Thumbs work on this upper half of a radio controller, and a phone is clamped against its front wall, y −35, with 5.3 N. Datum: the table, midway between the sticks. The lower half meets it at z 22 on a 144 × 70 mm outline, with 2.2 mm screws at (±26, 30.6) and (±40, −26). Stick domes of 13 mm radius tilt 25° about (±51.3, 0, 34) and must stay captive. Buttons reach z 39.8: 8.2 mm ones at (±19, 11.7), (±24.6, −1.5) and (±52.6, 22.8), and a 12.4 mm one at (0, −4.4). The circuit board's top is at z 27.6, with 1.7 mm screws at (±36, 17), (±36, −15) and (0, 10), and four lights at y 23.3, x 5.8 to 20.5. Keys, 18 × 9 mm at (±55.5, 32.3, 23.75), and antenna necks, 5 mm square at (±34.6, 33, 22), cross the seam. The phone, up to 9 mm thick, lies at z 24.2 on the rails of a slide, x ±13, and of the sleeve round it, x ±17; both run out through the front wall. The slide has a jaw of its own. Two rubber pads, 8 × 9 × 1 mm, are stuck to this half at x ±8, z 29.7, where the phone bears. 300,000 a year.

The stick openings set the height of this ABS moulding. The face lies at z 38, and a raised bezel round each stick narrows to a 12.1 mm radius at z 40.6. The dome there has a radius of 11.2 mm, so it turns freely, but at 13 mm overall it can't come out.

The walls are 1.8 mm thick, except in the face's two panels, which are sunk 0.5 mm and leave 1.3 mm, and at the phone's jaw, whose lean thickens the front wall to 3.7 mm under the lip. It cools more slowly there, and can leave a sink mark. The face's edge is rounded by 2.6 mm for the hands. Each button hole is 0.4 mm larger than its button. Five posts carry the board, so button and stick heights are taken from this one piece.

The phone's fixed jaw is part of the front wall, 26 mm wide. It leans 8° over the phone and ends in a lip at z 35, which leaves more than 10 mm above the rails. The lip reaches 4 mm out from y −35, and 2.4 mm past the jaw's face, but only 1.5 mm past the pads that the phone bears on. Ribs inside end 0.2 mm above the rails of slide and sleeve and keep them down. The tool's core reaches up to form the underside of the lip, so no side slide is needed.

CAD program (CadQuery, mm):

```python
"""Face shell."""

import math
import cadquery as cq


def flipped(corners, side=-1):
    return [(side * x, *rest) for x, *rest in corners]


def both_sides(half):
    """A symmetric outline from its corners on +x."""
    return list(half) + flipped([c for c in reversed(half) if c[0] > 0])


def pairs(*spots):
    return [(side * x, y) for x, y in spots for side in (1, -1)]


DRAFT = 1
PLAY = 0.2  # between moulded faces that pass each other
BODY_SCREW = dict(d=1.7, length=6, head=3.2, pilot=1.35, clear=2, boss=3.8)
CASE_SCREW = dict(d=2.2, length=6.5, head=4.2, pilot=1.75, clear=2.5, boss=4.8)
CASE_WALL, CASE_SEAM, CASE_FACE, CASE_DRAFT = 1.8, 22, 38, 1.5
FACE_EDGE = 2.6
CASE_BOTTOM = -35
CORNER_WALL = [(49, 33.3), (66.8, 30.5)]
CASE_PLAN = both_sides([(20, 34.6, 80), (38, 33.9, 10), (43, 32.7, 8), (*CORNER_WALL[0], 10), (*CORNER_WALL[1], 3.6), (70.6, 14, 40),
                        (71.9, -2, 60), (70.2, -22.5, 20), (68, -28.5, 8), (58, CASE_BOTTOM, 10)])
PANEL_DEPTH = 0.5
UPPER_PANEL = both_sides([(34, 19.3, 2), (49.3, 31.2, 1), (70, 28), (70, 40)])
LOWER_PANEL = both_sides([(31.5, -13.2, 2), (41, -22.5, 2), (75, -22.5), (75, -40)])
LIGHT_HOLES = [(5.8 + 4.9 * k, 23.3) for k in range(4)]
STICK_X = 51.3
BEZEL_R, BEZEL_HOLE_R, BEZEL_TOP = 19.2, 12.1, 40.6
BUTTON_D = 8.2
MAIN_BUTTON_D = 12.4
INNER_BUTTONS, CORNER_BUTTON, MAIN_BUTTON_AT = [(19, 11.7), (24.6, -1.5)], (52.6, 22.8), (0, -4.4)
SHOULDER_KEY, SHOULDER_KEY_X, SHOULDER_KEY_Z = (18, 9, 2.6), 55.5, 23.75
ANTENNA_X = 34.6
MOUNT_NECK = 5
MOUNT_WALL = (31.8, 34.2)  # the case's wall lies between these
CASE_SCREWS = pairs((26, 30.6), (40, -26))
RADIO_BOARD_PLAN, RADIO_BOARD_Z, RADIO_BOARD_THICK = (-65, 65, -19, 27), 26, 1.6
RADIO_SCREWS = [*pairs((36, 17), (36, -15)), (0, 10)]
BAY_ROOF = 17.9
HOOK_LEAN, HOOK_REACH, HOOK_LIP = 8, 4, (35, 36.6)  # both jaws lean over the phone, and end in a lip
CASE_HOOK = (-13, 13)
HOLDER_TOP = 24.2
HOLDER_RAIL = 1.4
SLEEVE_HALF = 17
SLIDE_HALF = 13.3


def lean(height, draft=DRAFT):
    return abs(height) * math.tan(math.radians(draft))


def rect(x0, x1, y0, y1, r=0):
    (x0, x1), (y0, y1) = sorted((x0, x1)), sorted((y0, y1))
    return [(x0, y0, r), (x1, y0, r), (x1, y1, r), (x0, y1, r)]


def contour(workplane, corners, inset=0):
    """A closed outline on the workplane through corners (x, y) or (x, y, radius), drawn in by inset."""
    if sum(a[0] * b[1] - a[1] * b[0] for a, b in zip(corners, [*corners[1:], corners[0]])) < 0:
        corners = corners[::-1]
    points, ends = [cq.Vector(c[0], c[1], 0) for c in corners], []
    for k, corner in enumerate(corners):
        u, v = (points[k] - points[k - 1]).normalized(), (points[(k + 1) % len(points)] - points[k]).normalized()
        turn = math.atan2(u.cross(v).z, u.dot(v))
        inward = cq.Vector(0, 0, 1).cross(u + v).normalized()
        tip = points[k] + inward * (inset / math.cos(turn / 2))
        r = max(corner[2] - math.copysign(1, turn) * inset, 0.15) if corner[2:] and corner[2] else 0
        back, bulge = r * abs(math.tan(turn / 2)), math.copysign(r / math.cos(turn / 2) - r, turn)
        ends.append((tip - u * back, tip + inward * bulge, tip + v * back) if r else (tip,))
    outline = workplane.moveTo(ends[0][0].x, ends[0][0].y)
    for k, (start, *arc) in enumerate(ends):
        if k:
            outline = outline.lineTo(start.x, start.y)
        if arc:
            middle, end = arc
            outline = outline.threePointArc((middle.x, middle.y), (end.x, end.y))
    return outline.close()


def prism(corners, z0, z1, inset=0, draft=DRAFT):
    """The outline from z0 to z1, narrowing on the way by the draft."""
    start = contour(cq.Workplane("XY", origin=(0, 0, z0)), corners, inset)
    return contour(start.workplane(offset=z1 - z0), corners, inset + lean(z1 - z0, draft)).loft(ruled=True)


def pads(outlines, z0, z1, inset=0, draft=DRAFT):
    return cq.Workplane("XY").newObject([prism(corners, z0, z1, inset, draft).val() for corners in outlines])


def turned(profile, spots=((0, 0),)):
    """A profile (r, z) or (r, z, corner radius), revolved about z at each spot."""
    solid = contour(cq.Workplane("XZ"), profile).revolve(360, (0, 0, 0), (0, 1, 0)).val()
    return cq.Workplane("XY").pushPoints(spots).eachpoint(lambda loc: solid.moved(loc))


def posts(spots, d, z0, z1, draft=0.6):
    """Bosses of diameter d at their free end z1, standing on z0."""
    return turned([(0, z0), (d / 2 + lean(z1 - z0, draft), z0), (d / 2, z1), (0, z1)], spots)


def holes(spots, d, mouth, bottom, draft=0.0, lead_in=0.0):
    """Cored holes of diameter d at their mouth."""
    rim = [(d / 2 + lead_in, mouth), (d / 2, mouth + math.copysign(lead_in, bottom - mouth))] if lead_in else [(d / 2, mouth)]
    return turned([(0, mouth), *rim, (d / 2 - lean(bottom - mouth, draft), bottom), (0, bottom)], spots)


def pilots(spots, screw, mouth, bottom):
    return holes(spots, screw["pilot"], mouth, bottom, 0.6, 0.15)


def across(corners, x0, x1):
    """An outline (y, z), drawn out from x0 to x1."""
    return contour(cq.Workplane("YZ", origin=(x0, 0, 0)), corners).extrude(x1 - x0)


RADIO_BOARD_TOP = RADIO_BOARD_Z + RADIO_BOARD_THICK


def shoulder_key_plane(side):
    """On the outside of the case's corner wall, with z outward and y up."""
    (x0, y0), (x1, y1) = CORNER_WALL
    outward = cq.Vector(side * (y0 - y1), x1 - x0, 0).normalized()
    at = (side * SHOULDER_KEY_X, y0 + (y1 - y0) * (SHOULDER_KEY_X - x0) / (x1 - x0), SHOULDER_KEY_Z)
    return cq.Plane(origin=at, xDir=cq.Vector(0, 0, 1).cross(outward), normal=outward)


def behind_key(side, half, near, far):
    """An outline square to the corner wall, between two places on a shoulder key's z."""
    return [shoulder_key_plane(side).toWorldCoords((x, 0, z)).toTuple()[:2] for x, z, _ in rect(-half, half, near, far)]


def hook_bounds(span, face, way, bottom, top):
    return prism(rect(*span, face - way * 0.8, face + way * (HOOK_REACH + 0.5)), bottom, top, draft=0.6)


def hook(span, face, way, bottom):
    """A seat for a rubber pad that leans over the phone, and the lip above it. It stands on y = face, and looks along way."""
    foot, (lip, top) = HOLDER_TOP + PLAY, HOOK_LIP
    below = [(0, bottom)] if bottom < foot else []
    run = [(-1, bottom), *below, (0.1, foot), (0.1 + lean(lip - foot, HOOK_LEAN), lip), (HOOK_REACH, lip + 0.4), (HOOK_REACH - 0.05, top, 0.5),
           (-1, top)]
    jaw = across([(face + way * out, *rest) for out, *rest in run], span[0] - 1, span[1] + 1)
    return jaw.intersect(hook_bounds(span, face, way, bottom, top))


def face_skin(wall=0):
    """The face shell as one solid; with wall, the room in it."""
    skin = prism(CASE_PLAN, CASE_SEAM, CASE_FACE - wall, wall, CASE_DRAFT)
    return skin.faces(">Z").edges().fillet(FACE_EDGE - wall)


def case_notches(up):
    """Notches in a shell's rim, for the shoulder keys, the antenna mounts and the phone holder."""
    width, height, _ = SHOULDER_KEY
    notches = []
    for side in (1, -1):
        notches.append(prism(behind_key(side, width / 2 + 0.3, -3.2, 1), CASE_SEAM, SHOULDER_KEY_Z + up * (height / 2 + PLAY)))
        x = side * ANTENNA_X
        notches.append(prism(rect(x - MOUNT_NECK / 2 - 0.05, x + MOUNT_NECK / 2 + 0.05, MOUNT_WALL[0] - 0.3, MOUNT_WALL[1] + 1), CASE_SEAM,
                             CASE_SEAM + up * MOUNT_NECK / 2))
    half, depth = SLEEVE_HALF + 0.3, HOLDER_TOP + PLAY if up > 0 else BAY_ROOF
    return notches + [prism(rect(-half, half, CASE_BOTTOM - 1, CASE_BOTTOM + CASE_WALL + 0.5), CASE_SEAM, depth)]


under_face, sticks = CASE_FACE - CASE_WALL, pairs((STICK_X, 0))
skin, room = face_skin(), face_skin(CASE_WALL)
bezels = turned([(0, under_face), (BEZEL_R, under_face), (BEZEL_R, CASE_FACE - 0.6), (BEZEL_HOLE_R + 1.3, BEZEL_TOP, 1), (0, BEZEL_TOP)],
                sticks)
bezel_holes = turned([(0, under_face - 0.1), (BEZEL_R - 1.8, under_face - 0.1), (BEZEL_HOLE_R + 1.4, BEZEL_TOP - 2.2),
                      (BEZEL_HOLE_R, BEZEL_TOP - 0.7), (BEZEL_HOLE_R, BEZEL_TOP), (0, BEZEL_TOP)], sticks)
shell = (
    skin.union(bezels)
    .cut(room)
    .cut(bezel_holes)
    .cut(pads([UPPER_PANEL, LOWER_PANEL], CASE_FACE, CASE_FACE - PANEL_DEPTH, draft=25))
    .cut(holes(pairs(CORNER_BUTTON), BUTTON_D + 2 * PLAY, CASE_FACE, under_face, lead_in=0.2))
    .cut(holes(pairs(*INNER_BUTTONS), BUTTON_D + 2 * PLAY, CASE_FACE, under_face, lead_in=0.7))
    .cut(holes([MAIN_BUTTON_AT], MAIN_BUTTON_D + 2 * PLAY, CASE_FACE, under_face, lead_in=0.7))
    .cut(holes(LIGHT_HOLES, 1.8, CASE_FACE, under_face))
)
for notch in case_notches(1):
    shell = shell.cut(notch)
shell = shell.union(hook(CASE_HOOK, CASE_BOTTOM, -1, HOLDER_TOP + PLAY))  # the phone holder's fixed jaw

# Posts for the board and for the rear shell, and ribs over the phone holder's rails
shell = (
    shell.union(posts(RADIO_SCREWS, BODY_SCREW["boss"] + 0.4, under_face, RADIO_BOARD_TOP))
    .cut(pilots(RADIO_SCREWS, BODY_SCREW, RADIO_BOARD_TOP, RADIO_BOARD_TOP + BODY_SCREW["length"] + 0.5))
    .union(posts(CASE_SCREWS, CASE_SCREW["boss"], under_face + 0.3, CASE_SEAM - 0.6))
    .union(pads([rect(x - 2.7, x + 2.7, y - 0.5, y + 2.7) for x, y in CASE_SCREWS[:2]], under_face + 0.3, CASE_SEAM, draft=0.6))
    .cut(pilots(CASE_SCREWS, CASE_SCREW, CASE_SEAM - 0.6, under_face - 0.5))
    .union(pads([rect(side * (half - HOLDER_RAIL), side * half, CASE_BOTTOM + 1.5, RADIO_BOARD_PLAN[2] - 1.5)
                 for side in (1, -1) for half in (SLEEVE_HALF, SLIDE_HALF)], under_face + 0.3, HOLDER_TOP + PLAY, draft=0.6))
)

result = shell
```
